The pressure tube of a 40 mm rodless air cylinder has to hold 0.8 MPa although a slider 7.7 mm thick runs along a slot in its front. Its piston group is 232 mm long and travels 400 mm, and each end cover enters the bore by 8 mm and keeps 1 mm off the piston. Measured from the bore's axis (y to the rear, z up), the covers need M5 threads at y −16, z ±22 and y 24, z ±21.5, a 4 mm pin at y −24.5, z −19, and two 5 mm air lines at y 23.5, z ±12. A seal belt lies in the slot, with lips to z ±8.5 in the bore, ledges against y −23.2 and arms gripping 8 mm walls; a 19 mm steel band covers it at y −28 over two 3 × 2 mm magnet strips. The slider passes at y −30.3, 4 mm switches sit on top at y −26.2, and tools and bed lie at z ±29. Yearly need: 800.

The length adds up to 400 + 232 + 2 × 9 = 650 mm. I have the 6063-T6 profile extruded closed and drawn to just under its bore, which keeps it round until it is slit. The cut frees the stress that drawing leaves, and the tube springs, while the slider has only 8 − 7.7 = 0.3 mm of play in the slot. So a narrow saw cut comes first, and then the slot is milled to 8 mm and the bore honed to 40. Facing, tapping and hard anodising follow.

Once slit, the tube is an open spring, and the wall opposite the slot takes the largest bending moment. At 0.8 MPa it bends under 0.8 × 40 × 25 = 800 N mm per mm of length. With 10 mm of metal that is 48 MPa, or 51 with the direct pull. Top and bottom keep 7 mm. The outside is 60 × 55 mm, which leaves 1.5 mm to tools and bed.

The air lines and the switch groove run in the profile itself. Sloped seats and a step inside the slot receive the belt. The band lies in a recess 2 mm deep, over dovetail grooves with 2.5 mm mouths that grip the 3 mm magnet strips. A 0.8 mm chamfer at each end leads the seals in.

The part in FreeCAD (millimetres):

```python
"""Tube. x runs along it from its middle, y to the rear and z up from the bore's axis.

u (and sizes named _U) is the distance from that axis toward the slot, which is at -y; w (and _W, save for FLUTE_W, a full width along y) is the distance above or below it.
"""

import FreeCAD as App
import Part
from FreeCAD import Vector
from math import radians, sqrt, tan

BORE = 40
LENGTH = 730
END_L, END_TOP, END_BOTTOM = 40, 56.5, 1.5  # end covers: length, and heights of top and bottom above the bed
END_X = LENGTH / 2 - END_L
LEAD_IN = 0.3  # chamfer at the mouths of holes
GROOVE_D, GROOVE_NECK, GROOVE_SINK = 4.2, 3.2, 2.4  # groove for 4 mm round switches
TUBE_L, TUBE_U, TUBE_W = 2 * END_X, 30, (END_TOP - END_BOTTOM) / 2
FLUTE_W, FLUTE_DEPTH, TUBE_CHAMFER = 36, 0.5, 0.5
BORE_LEAD = 0.8  # leads the seals in
GROOVE_U = 26.2
SLOT_W, STEP_U, STEP_W = 4, 23.2, 5.6
SLOT_LEAD = (0.8, 0.4)  # (u, w) of the chamfer that leads the belt's arms into the slot
LIP_W, LIP_ROOT = 8.5, (20.2, STEP_W)  # the belt's seat slopes from this (u, w) and runs out into the bore at 11 degrees
LIP_TIP = (sqrt((BORE / 2) ** 2 - LIP_W ** 2), LIP_W)
BAND_U, BAND_SEAT_W = 28, 10
STRIP_W, STRIP_SIZE, STRIP_GROOVE = 7, (2, 3), (2.5, 3.2)  # magnet strips, and mouth and floor of the dovetails that grip them
TIE_FRONT, TIE_REAR = (-16, 22), (24, 21.5)  # (Y, +-Z) of the head cover screws
PASSAGE_Y, PASSAGE_W, PASSAGE_D = 23.5, 12, 5  # air passages in the wall
CLOCK_PIN = (-24.5, -19)
CLOCK_PIN_D = 4
CLOCK_PIN_SINK = 7
TIE_PLACES = [(y, s * w) for y, w in (TIE_FRONT, TIE_REAR) for s in (-1, 1)]
PITCH = {2.5: 0.45, 3: 0.5, 4: 0.7, 5: 0.8, 6: 1, 8: 1.25}  # ISO coarse


class Holes:
    """Like holes: where their mouths lie, the way they run, and their steps, each measured from the mouth."""

    def __init__(self, places, along, d, depth,
                 end="point",  # or "flat", or "through"
                 bore=(),  # counterbore: d, depth
                 thread=(),  # d, pitch, depth
                 ream=(),  # d, depth
                 lead=LEAD_IN):
        self.places, self.along, self.d, self.depth = places, along, d, depth
        self.end, self.bore, self.thread, self.ream, self.lead = end, bore, thread, ream, lead


def tapped(places, along, d, depth):
    return Holes(places, along, round(d - PITCH[d] + 0.01, 1), depth + 4 * PITCH[d], thread=(d, PITCH[d], depth))


def drill(shape, *groups):
    """Cuts groups of holes out of the shape."""
    tools = []
    for h in groups:
        steps = [(s[0] / 2, s[-1]) for s in (h.bore, h.thread, h.ream, (h.d, h.depth)) if s]
        r, z = steps[0][0], h.lead
        outline = [(0, 0), (r + h.lead, 0)]
        for r, to in steps:
            if to > z:
                outline += [(r, z), (r, to)]
                z = to
        outline.append((0, z + (r * tan(radians(31)) if h.end == "point" else 0)))
        half = Part.Face(Part.makePolygon([Vector(0, -r, z) for r, z in outline + outline[:1]]))
        tool = half.revolve(Vector(0, 0, 0), Vector(0, 0, 1), 360)
        turn = App.Rotation(Vector(0, 0, 1), Vector(*h.along))
        tools += [tool.transformed(App.Placement(Vector(*p), turn).toMatrix()) for p in h.places]
    return shape.cut(tools)


TUBE_HOLES = [holes for s in (-1, 1) for holes in (
    tapped([(s * TUBE_L / 2, y, z) for y, z in TIE_PLACES], (-s, 0, 0), 5, 14),
    Holes([(s * TUBE_L / 2, *CLOCK_PIN)], (-s, 0, 0), CLOCK_PIN_D - 0.2, CLOCK_PIN_SINK, ream=(CLOCK_PIN_D + 0.03, CLOCK_PIN_SINK)))]


def across(half):
    """(Y, Z) corners of a section that is the same above and below the axis, from its upper (u, w) corners."""
    return [(-u, w) for u, w in half] + [(-u, -w) for u, w in reversed(half)]


def switch_groove():
    """The groove's section below a face at z = 0."""
    neck = GROOVE_NECK / 2
    neck_z = sqrt((GROOVE_D / 2) ** 2 - neck ** 2) - GROOVE_SINK
    left, right = Vector(0, -neck, neck_z), Vector(0, neck, neck_z)
    sides = Part.makePolygon([left, Vector(0, -neck, 0), Vector(0, neck, 0), right])
    round_part = Part.Arc(right, Vector(0, 0, -GROOVE_SINK - GROOVE_D / 2), left).toShape()
    return Part.Face(Part.Wire(sides.Edges + [round_part]))


def tube_section():
    """The tube's section, without the switch groove and the air passages."""
    mouth, floor = STRIP_GROOVE
    slot = [LIP_TIP, LIP_ROOT, (STEP_U, STEP_W), (STEP_U, SLOT_W + SLOT_LEAD[1]), (STEP_U + SLOT_LEAD[0], SLOT_W),
            (BAND_U, SLOT_W)]
    strip = [(BAND_U, STRIP_W - mouth / 2), (BAND_U - STRIP_SIZE[0], STRIP_W - floor / 2),
             (BAND_U - STRIP_SIZE[0], STRIP_W + floor / 2), (BAND_U, STRIP_W + mouth / 2)]
    band_seat = [(BAND_U, BAND_SEAT_W), (TUBE_U, BAND_SEAT_W)]
    outside = [(TUBE_U, TUBE_W - TUBE_CHAMFER), (TUBE_U - TUBE_CHAMFER, TUBE_W),
               (FLUTE_W / 2, TUBE_W), (FLUTE_W / 2, TUBE_W - FLUTE_DEPTH),
               (-FLUTE_W / 2, TUBE_W - FLUTE_DEPTH), (-FLUTE_W / 2, TUBE_W),
               (TUBE_CHAMFER - TUBE_U, TUBE_W), (-TUBE_U, TUBE_W - TUBE_CHAMFER)]
    points = [Vector(0, y, z) for y, z in across(slot + strip + band_seat + outside)]
    bore = Part.Arc(points[-1], Vector(0, BORE / 2, 0), points[0]).toShape()
    return Part.Face(Part.Wire(Part.makePolygon(points).Edges + [bore]))


start, along_tube = Vector(-TUBE_L / 2, 0, 0), Vector(TUBE_L, 0, 0)
tube = tube_section().translated(start).extrude(along_tube)
groove = switch_groove().translated(start + Vector(0, -GROOVE_U, TUBE_W)).extrude(along_tube)
passages = [Part.makeCylinder(PASSAGE_D / 2, TUBE_L, start + Vector(0, PASSAGE_Y, s * PASSAGE_W), Vector(1, 0, 0))
            for s in (-1, 1)]
tube = tube.cut([groove] + passages)
tube = drill(tube, *TUBE_HOLES, *[Holes([(s * TUBE_L / 2, 0, 0)], (-s, 0, 0), BORE - 2, 3, "flat", lead=BORE_LEAD + 1) for s in (-1, 1)])

result = tube
Part.show(result)
```
